Spray nozzles hang under the arms of a drone, and this bracket holds one. Origin on the arm's axis, above the nozzle; x outward, z up.

The arm is a 30 mm tube, closed at both ends by other parts; the motor's pod begins at x 37. A separate cap comes down over the tube from x 13.5 to 35. Four thread-forming screws, 3.5 × 32, go down through it at x 18.5 and 29.5, y ±20, with their heads at z 18.5. The cap's lower face is at z 0.5.

Below hangs a 10 mm stalk, bonded in, with the nozzle's rim at z −242. Shoots catch that rim with 20 N from any side. Keep it light. We need 160 a year, for wet work with fungicides.

The tube's ends are closed, so the bracket has to go on from below. Its bore is open at the top, and the cap shuts it over the screw block. The screw block's top is at z −0.5, 1 mm under the cap, so the screws pinch the tube before the faces meet. Their pilots are 2.7 wide and go down to z −17; the tips reach z −13.5.

A shoot's 20 N acts 155 mm below the bracket's foot and bends the stalk with 3.1 N m. The stalk's seat is 40 deep, so its walls take only about 120 N. The bore of 10.4 leaves 0.2 all round for glue.

The body tapers from 50 wide at the tube to 23 at the foot, and a pocket hollows it between tube and stalk. That shape, at 160 a year, suits powder printing in PA12, which needs no tool. The block ends at x 35, 2 mm short of the pod.

The part in CadQuery (millimetres):

```python
"""Nozzle bracket."""

import cadquery as cq

PRINT_GAP = 0.2
LEAD_IN = 0.5
TAPPING_PILOT = 2.7
TUBE_D = 30
SADDLE_X0, SADDLE_X1, SADDLE_TOP, SADDLE_W, BRACKET_BOTTOM, BRACKET_TOE = -12, 13, 10, 50, -87, 23
BLOCK_X1 = 35
BLOCK_BOTTOM = -35
BLOCK_SLIT = 1
BLOCK_SCREWS = [(x, y) for x in (18.5, 29.5) for y in (20, -20)]
STALK_D = 10
STALK_TOP = -47


def rounded(long, wide, r):
    return cq.Sketch().rect(long, wide).vertices().fillet(r)


middle, length = (SADDLE_X0 + SADDLE_X1) / 2, SADDLE_X1 - SADDLE_X0
sections = [
    rounded(long, wide, r).moved(cq.Location(cq.Vector(middle, 0, z)))
    for z, long, wide, r in (
        (BRACKET_BOTTOM, BRACKET_TOE - 1, BRACKET_TOE, 8),
        (-8, length, SADDLE_W, 3),
        (SADDLE_TOP, length, SADDLE_W - 14, 3),
    )
]
bracket = cq.Workplane("XY").placeSketch(*sections).loft(ruled=True)

clamp_block = (
    cq.Workplane("XY", origin=((SADDLE_X1 - 3 + BLOCK_X1) / 2, 0, BLOCK_BOTTOM))
    .placeSketch(rounded(BLOCK_X1 - SADDLE_X1 + 3, SADDLE_W, 2.5))
    .extrude(-BLOCK_SLIT / 2 - BLOCK_BOTTOM)
)
bracket = bracket.union(clamp_block)

tube = cq.Workplane("YZ").circle(TUBE_D / 2).extrude(BLOCK_X1 + 5, both=True)
tube_opening = cq.Workplane("XY", origin=(SADDLE_X0 - 1, 0, 0)).box(
    BLOCK_X1 - SADDLE_X0 + 1, TUBE_D, SADDLE_TOP, centered=(False, True, False)
)
bracket = bracket.cut(tube).cut(tube_opening)

stalk_r = STALK_D / 2 + PRINT_GAP
stalk_bore = (
    cq.Workplane("XZ")
    .polyline(
        [
            (0, BRACKET_BOTTOM),
            (stalk_r + LEAD_IN, BRACKET_BOTTOM),
            (stalk_r, BRACKET_BOTTOM + LEAD_IN),
            (stalk_r, STALK_TOP),
            (0, STALK_TOP),
        ]
    )
    .close()
    .revolve(360, (0, 0, 0), (0, 1, 0))
)
bracket = bracket.cut(stalk_bore)

# lightening pocket
pocket = (
    cq.Workplane("XY", origin=(middle, 0, STALK_TOP + 4))
    .placeSketch(rounded(length - 8, TUBE_D - 4, 4))
    .extrude(-STALK_TOP)
)
bracket = bracket.cut(pocket)

screws = cq.Workplane("XY").pushPoints(BLOCK_SCREWS).circle(TAPPING_PILOT / 2).extrude(-17)
bracket = bracket.cut(screws)

result = bracket
```
